A pair of blocks on a steel deck lets a glass lifter's tilt cylinder rock through about 24°. The rocking axis is 52 mm above the deck. From the cylinder's centre plane, its yoke ends at 56 mm on each side, and a 16 mm shoulder screw runs out from there to its head at 81 mm, turning in a bought flanged bush, 16 x 18 x 17 mm with a 1 mm flange. The deck is 8 mm thick, with two holes for M8 x 25 screws under each block, 60 mm apart and 67.5 mm from the centre plane. At full pressure each block takes 2 kN, mostly upward, leaning up to 32° from vertical. Wet workshop; 600 blocks a year.

Milled 6061-T6, anodised, suits a small block in a wet shop, and it needs no mould or pattern.

The block is 20 mm thick, centred on its screws. Its inner face stands 1.5 mm from the yoke, which leaves 0.5 mm beside the bush's flange, and its outer face stays 3.5 mm inside the screw's head. The 18 mm bore takes the whole length of the bush behind its flange: 2 kN on 16 x 16 mm is 8 MPa.

The main load pulls upward, so the threads matter. The M8 screws reach 17 mm into the aluminium, over twice their diameter, in threads 20 mm deep. A 90 mm foot, longer than the 60 mm screw pitch, resists tipping. Above the bore 17 mm of metal remains, and the top corners are rounded to 18 mm.

CAD program (CadQuery, mm):

```python
"""Trunnion block, drawn lying on its outer face: y is the height above the deck, z runs inward to the face beside the yoke."""

import cadquery as cq

LEAD_IN = 0.5  # at the mouth of reamed holes
TRUNNION_Z = 52
BLOCK_T, BLOCK_L, BLOCK_H, BLOCK_CORNER, BLOCK_PITCH, BLOCK_THREAD = 20, 90, 78, 18, 60, 20
SMALL_BUSH_OD = 18

block = (
    cq.Workplane("XY")
    .box(BLOCK_L, BLOCK_H, BLOCK_T, centered=(True, False, False))
    .edges("|Z and >Y")
    .fillet(BLOCK_CORNER)
    .faces(">Z")
    .workplane(origin=(0, TRUNNION_Z, BLOCK_T))
    .cskHole(SMALL_BUSH_OD, SMALL_BUSH_OD + 2 * LEAD_IN, 90)
    .faces("<Y")
    .workplane(origin=(0, 0, BLOCK_T / 2))
    .pushPoints([(-BLOCK_PITCH / 2, 0), (BLOCK_PITCH / 2, 0)])
    .cboreHole(6.8, 8, BLOCK_THREAD, BLOCK_THREAD + 4)  # M8
)

result = block
```
